Three of these close the outlet valve ports of a pump head, so we need 60,000 a year. Depths are from the head's top face. The port opens with a 21 mm smooth bore, 3 mm deep with a lead-in, then M20 x 1.5 to 14 mm. A check valve cartridge stands in the port with its flat top, 13 mm outside and 7 mm inside, 12 mm down. The part must hold that cartridge on its seat and seal the port against cold water at up to 200 bar, pulsing at 3,500 strokes a minute. The head is anodised aluminium. The nearest two ports are 36 mm apart. It must come out with a common hand tool when a valve needs cleaning.

The pressure acts on the 21 mm bore: 346 mm² x 20 MPa = 6.9 kN, all of it on the thread. Brass bar, turned in one piece, carries that and resists the water. The M20 thread is 9 mm long, about 29 MPa in shear with its end chamfer left out.

Behind the thread a 17.8 mm relief does two jobs: it lets the threading tool run out, and it holds a 17.5 x 2 O-ring against the smooth bore with 20% squeeze. So the seal does not depend on how hard the cap is tightened.

A 27 mm flange stops on the head's face and leaves 9 mm between neighbours. From there to the inner end is 12 mm, which brings the flat end down on the cartridge. An 8 mm hexagon socket, 7 mm deep, takes an ordinary key, so no spanner room is needed round the cap.

The part in FreeCAD (millimetres):

```python
"""Valve cap. z = 0 is the inner end, on the cartridge; z points out of the port, and the head's top face is at z = 12."""

import math
import FreeCAD as App
import Part
from FreeCAD import Vector

VALVE_CAP = [(20, 9), (17.8, 12), (27, 16), (18, 19)]  # (diameter, end)
PITCH = 1.5
BORE, BORE_DEEP = 8, 10
CAP_SOCKET, CAP_SOCKET_DEEP = 8, 7

height = VALVE_CAP[-1][1]

# A turned piece, its ends chamfered
steps = []
start = 0
for d, end in VALVE_CAP:
    steps.append(Part.makeCylinder(d / 2, end - start, Vector(0, 0, start)))
    start = end
body = steps[0].multiFuse(steps[1:]).removeSplitter()
body = body.makeChamfer(0.7 * PITCH, [e for e in body.Edges if abs(e.CenterOfMass.z) < 1e-5])
body = body.makeChamfer(0.3, [e for e in body.Edges if abs(e.CenterOfMass.z - height) < 1e-5])

# The bore, with a flat floor
body = body.cut(Part.makeCylinder(BORE / 2, BORE_DEEP, Vector(0, 0, height - BORE_DEEP)))

# The hexagon socket
radius = CAP_SOCKET / math.cos(math.pi / 6) / 2
corners = [
    Vector(
        radius * math.cos(i * math.pi / 3),
        radius * math.sin(i * math.pi / 3),
        height - CAP_SOCKET_DEEP,
    )
    for i in range(6)
]
hexagon = Part.Face(Part.makePolygon(corners + corners[:1]))
result = body.cut(hexagon.extrude(Vector(0, 0, CAP_SOCKET_DEEP))).removeSplitter()

Part.show(result)
```
